Each arm of a spraying drone stands in a socket that sticks out of the body as a short spigot. Mist and wash water must be kept out of the gap between arm and spigot.

Measured along the arm from a plane just off the body's face, which leans and lies 0.2 mm behind that plane at the top of the collar and 1.1 mm at the bottom:
- The spigot runs from 0 to 15.5 mm. Its outside is 41.4 mm wide and 45.4 mm high.
- The arm comes out of the spigot and runs on. It is 36 mm wide and 40 mm high.
- Both have the same form: flat at top and bottom, with bulging sides.
- The arm's outer end is free until the joint is mounted. The part is fitted before that, without glue or tools.
- No load beyond its own grip. Pesticide, fertiliser, sun, 0 to 45 °C.

We need 16,000 a year.

The gap lies at a step between two sizes of the same section, so the seal has to grip both. An elastic collar does that by its own stretch. EPDM stands sun, water and most spray chemicals, and is pressed from a charge in a simple mould.

The collar is 18.5 mm long. Its first 15.5 mm sits on the spigot, and the last 3 mm forms a lip that closes on the arm. Both bores are 0.5 mm a side smaller than what they sit on. That grips, yet still lets the collar be pushed along the arm by hand.

The outside is a plain round of 55 mm, which leaves more than 2.5 mm of rubber over the corners of the spigot. It has 48 shallow grooves along it, and the outer edge is chamfered by 1.2 mm. One core forms the stepped bore.

The model, in CadQuery:

```python
"""Root collar. x = 0 just off the body's leaning face, x outward along the arm."""

import math
import cadquery as cq

SOCKET_WALL = 2.7
SPIGOT_R = 178
BODY_FACE_R = 162.5
ARM_W = 36
ARM_FLAT = 17
ARM_H = 40
ARM_ARC = ((ARM_H / 2) ** 2 + ((ARM_W - ARM_FLAT) / 2) ** 2) / (ARM_W - ARM_FLAT)
COLLAR_D, COLLAR_END_R, COLLAR_RIBS = 55, 181, 48
COLLAR_STRETCH = 0.5


def arm_section(grow=0):
    """The inner arm's section, grown all round: two flats joined by two arcs."""
    top, radius, centre = ARM_H / 2 + grow, ARM_ARC + grow, ARM_W / 2 - ARM_ARC
    corner = centre + math.sqrt(radius**2 - top**2)
    return (
        cq.Workplane("YZ")
        .moveTo(corner, -top)
        .threePointArc((centre + radius, 0), (corner, top))
        .lineTo(-corner, top)
        .threePointArc((-centre - radius, 0), (-corner, -top))
        .close()
    )


length = COLLAR_END_R - BODY_FACE_R
ribs = (
    cq.Workplane("YZ")
    .polarArray(COLLAR_D / 2, 0, 360, COLLAR_RIBS)
    .rect(1.4, 1.5)
    .extrude(length)
)
collar = (
    cq.Workplane("YZ")
    .circle(COLLAR_D / 2)
    .extrude(length)
    .faces(">X")
    .edges()
    .chamfer(1.2)
    .cut(ribs)
    .cut(arm_section(SOCKET_WALL - COLLAR_STRETCH).extrude(SPIGOT_R - BODY_FACE_R))
    .cut(arm_section(-COLLAR_STRETCH).extrude(length))
)

result = collar
```
